At the foot of a long upright ball screw, a bearing floats in an aluminium block so that the screw can lengthen as it warms. Something must keep the bearing from leaving its seat.

All sizes are from the screw's axis.

- Bearing: 62 mm outside, 28 mm wide, in a seat 29 mm deep that is open downward.
- A lock nut, 45 mm in diameter, turns with the screw and projects through the opening.
- The block's end face has four M5 threads at ±30 by ±30 mm, 10 mm deep. The face is 130 mm wide, and 42 mm deep toward the front.
- This end carries no thrust.
- Water and grit may splash it.
- Two per machine, 30 a year.

The cap only has to stand in the bearing's way. It must not clamp it, since the seat's spare millimetre is what lets the screw grow. A flat plate on the block's face leaves that play untouched.

It is laser-cut from 4.76 mm stainless 304 and passivated, for the splashes. The opening is 54 mm. That covers the outer ring by 4 mm all round and leaves 4.5 mm round the turning lock nut.

The outline is 76 mm square with 4 mm corners. It puts 8 mm between each screw's centre and the edge, and stays inside the block's face. Four 5.5 mm holes take M5 x 12 screws, which reach about 7 mm into the aluminium. With no thrust at this end, that is ample.

The model, in CadQuery:

```python
"""Y bearing cap."""

import cadquery as cq

T5 = 4.76
CLEAR = {3: 3.4, 4: 4.5, 5: 5.5, 6: 6.6, 8: 9, 10: 11, 12: 13.5, 16: 17.5}  # ISO 273 medium
Y_BEARING = (30, 62, 28)
Y_CAP = 76
Y_CAP_HOLES = [(x, y) for x in (-30, 30) for y in (-30, 30)]

result = (
    cq.Workplane("XY")
    .rect(Y_CAP, Y_CAP)
    .extrude(T5)
    .edges("|Z")
    .fillet(4)
    .faces(">Z")
    .workplane(origin=(0, 0, T5))
    .hole(Y_BEARING[1] - 8)
    .pushPoints(Y_CAP_HOLES)
    .hole(CLEAR[5])
)
```
